A flexible hose brings vacuum to a steel distribution tube on a sheet lifter. This is the connection on the tube.

- The tube's face is flat, 21.7 mm wide, with a 2.5 mm wall and a 13 mm hole. The joint must be airtight and permanent.
- The hose is wire-reinforced polyurethane, 13 mm inside and 19 mm outside. A worm-drive clip 9 mm wide sits with its middle 11 mm from the hose's end.
- The valve upstream has a 9 mm bore. This part should not choke the line further.
- The hose is tugged when the operator leans on it, and is replaced now and then.
- Up to 85 % vacuum, indoors.
- 150 a year.

The valve's bore is 9 mm, so the bore here is 9 mm right through. Around it the root of the tail is 13 mm, which leaves a 2 mm wall.

Four barbs rise to 14.3 mm at 5 mm pitch. They stretch the hose by 10 % and fall off steeply toward the tube, so a tug makes them bite. The tail is 28 mm long, with a plain 8 mm behind the barbs. The clip comes down over the inner barbs.

At the tube, a 12.8 mm spigot, 2.5 mm long, centres the part and ends level with the inside of the wall. A collar 17 mm across and 5 mm thick covers the hole by 2 mm all round and carries the weld.

A bought brass fitting would need a threaded boss as well. S235 welds directly, and one chucking on the lathe makes the whole part, barbs included. It is powder coated with the tube.

The part in FreeCAD (millimetres):

```python
"""Inlet tail."""

import FreeCAD as App
import Part
from FreeCAD import Vector

MAIN_BORE = 14.3
VALVE_BORE = 9
NIPPLE_D = 17
NIPPLE_H = 5
STUB = 12.8
STUB_L = 2.5
TAIL_L = 28
TAIL_BARBS = 4
TAIL_STEP = 5
TAIL_ROOT = 13


def tail_outline():
    """Radius and height of the inlet tail's outside, from its tip to its collar: barbs for a 13 mm hose."""
    tip, points = NIPPLE_H + TAIL_L, []
    for k in range(TAIL_BARBS):
        points += [(TAIL_ROOT / 2, tip - k * TAIL_STEP), (MAIN_BORE / 2, tip - (k + 0.7) * TAIL_STEP)]
    return points + [(TAIL_ROOT / 2, tip - TAIL_BARBS * TAIL_STEP), (TAIL_ROOT / 2, NIPPLE_H), (NIPPLE_D / 2, NIPPLE_H)]


outline = [
    (VALVE_BORE / 2, -STUB_L),
    (STUB / 2, -STUB_L),
    (STUB / 2, 0),
    (NIPPLE_D / 2, 0),
    *tail_outline()[::-1],
    (VALVE_BORE / 2, NIPPLE_H + TAIL_L),
]
points = [Vector(r, 0, z) for r, z in outline]
profile = Part.Face(Part.makePolygon(points + points[:1]))
tail = profile.revolve(Vector(0, 0, 0), Vector(0, 0, 1), 360)

result = tail
Part.show(result)
```
